We need a front post for the frame of an enclosed cleaning line, at the place where a loading station meets the tanks. Eight are built a year.

It stands on a base tube and carries a 60 mm square roof rail, whose underside is 3,560 mm above that base. Rails of the same 60 mm square section butt against its left and right faces and are welded there; their faces should end flush with the post's. One more butts against the rear face, centred 1,700 mm above the base. The post carries about 1 kN of roof, fans and windows.

On its rear face hangs one half of a safety light curtain, weighing 1 kg. The curtain's two M5 screws lie on the post's centre line, 1,751 and 2,749 mm above the base. The air inside is warm and damp.

The rails settle the outside: 60 mm square, so that every joint is flush and can be welded all round. The length is the 3,560 mm between base tube and roof rail.

The wall is free. With 3 mm the tube's second moment is about 358,000 mm⁴, and as a pin-ended column it would buckle at π² x 193,000 x 358,000 / 3,560² = 54 kN. The load is 1 kN, so strength doesn't ask for more.

The threads do set a lower limit. An M5 thread in 3 mm of wall has 3.75 pitches, enough for a curtain of 1 kg, so no nuts or welded pads are needed.

Stainless 304 box tube is sawn square at both ends. The two holes are drilled and tapped in a jig, through the rear wall only, so that the face toward the cladding stays closed.

The model, in build123d:

```python
"""Partition post.

The origin is at the middle of its length, 1,780 mm above the top of the base tube; z runs up and y to the rear.
HEIGHT, BASE_Z and WINDOW_CURTAIN_Z are heights above the floor, which lies 180 mm below the top of the base tube.
"""

from build123d import *

Y = Vector(0, 1, 0)
Z = Vector(0, 0, 1)
CUT = Mode.SUBTRACT
BOTH = (-1, 1)
HEIGHT = 3800
BASE = 100
BASE_Z = 80
POST = 60
POST_WALL = 3
DECK = BASE_Z + BASE
POST_LENGTH = HEIGHT - POST - DECK
POST_Z = DECK + POST_LENGTH / 2
LONG_CURTAIN = 980
WINDOW_CURTAIN_Z = 2430


def boss(d, length, spots, way, mode=Mode.ADD):
    """Cylinders that run from each spot along way."""
    with Locations(*[Plane(spot, z_dir=way) for spot in spots]):
        Cylinder(d / 2, length, align=(Align.CENTER, Align.CENTER, Align.MIN), mode=mode)


def drill(d, depth, spots, way):
    """Holes that enter at each spot and run along way."""
    boss(d, depth, spots, way, CUT)


def across(way, start=(0, 0, 0)):
    """The plane square to a main axis, with its x on the next axis."""
    return Plane(start, x_dir=(abs(way.Z), abs(way.X), abs(way.Y)), z_dir=way)


def box_section(w, h, wall):
    with BuildSketch() as section:
        RectangleRounded(w, h, 1.5 * wall)
        RectangleRounded(w - 2 * wall, h - 2 * wall, 0.5 * wall, mode=CUT)
    return section.sketch


def tube(way, length, w=POST, h=None, wall=POST_WALL):
    """Box tube along a main axis, centred on the origin; w lies on the next axis."""
    extrude(across(way) * box_section(w, h or w, wall), length / 2, both=True)


def ears(h, x=0, z=0):
    return [(x, 0, z + s * (h / 2 + 9)) for s in BOTH]


with BuildPart() as post:
    tube(Z, POST_LENGTH)
    drill(5, POST_WALL, [Vector(spot) + Y * POST / 2 for spot in ears(LONG_CURTAIN, 0, WINDOW_CURTAIN_Z - POST_Z)], -Y)

result = post.part
```
